- Upright at an inner corner of a drone's welded 6061 body frame. It also holds one edge of the engine bay's firewall.
- Datum: the post's axis, at the top of the lower deck.
- The upper deck lies from 84 to 90 mm up, notched round the post. The top plate starts at 382 mm.
- Three rails meet the post under the top plate: two are 40 wide and 30 high, one is 50 square. They end 25 mm from the axis.
- The firewall, 0.4 mm sheet, lies on the plane 25 mm inboard of the axis. It is held at heights of 152 and 337 mm, and must come off for service.
- Load: about 0.8 kN m of bending in a hard landing, by estimate.
- The frame is aged after welding and then yields at 170 MPa beside the welds.
- 60 a year.

The rails and the firewall all meet this post 25 mm from its axis, so a 50 mm square tube gives each a flat face without packing. I saw it from 6061, like the frame it is welded into, to 382 mm, which fills the height between lower deck and top plate.

A 2 mm wall with 5 mm outside corners has a section modulus of about 5,320 mm³ at a screw hole. The landing's 0.8 kN m then makes 150 MPa, under the 170 that ageing gives. That is a thin margin, so the ageing can't be skipped.

The firewall needs only two fixings. I drill 3.3 mm pilots through the inboard wall at 152 and 337 mm for 4.2 mm tapping screws. They hold in 2 mm of aluminium and need no access behind. The holes are drilled once the post is welded in, so they aren't pulled out of line.

The model, in CadQuery:

```python
"""Firewall post."""

import cadquery as cq

BELLY, LOWER_T = 635, 3
FLOOR = BELLY + LOWER_T
TOP = 1020
TUBE, TUBE_WALL, TUBE_R = 50, 2, 5
HALF = TUBE / 2
POST_L = TOP - FLOOR
PILOT_D = 3.3  # for 4.2 tapping screws
FIREWALL_SCREW_Z = (790, 975)


def box_tube(w, h, wall, r, length):
    outer = cq.Workplane("XY").rect(w, h).extrude(length).edges("|Z").fillet(r)
    inner = cq.Workplane("XY").rect(w - 2 * wall, h - 2 * wall).extrude(length)
    if wall < r:
        inner = inner.edges("|Z").fillet(r - wall)
    return outer.cut(inner)


FIREWALL_POST_HOLES = [(0, z - FLOOR) for z in FIREWALL_SCREW_Z]

holes = (
    cq.Workplane("YZ", origin=(-HALF, 0, 0))
    .pushPoints(FIREWALL_POST_HOLES)
    .circle(PILOT_D / 2)
    .extrude(2 * TUBE_WALL)
)

tube = box_tube(TUBE, TUBE, TUBE_WALL, TUBE_R, POST_L).cut(holes)

result = tube
```
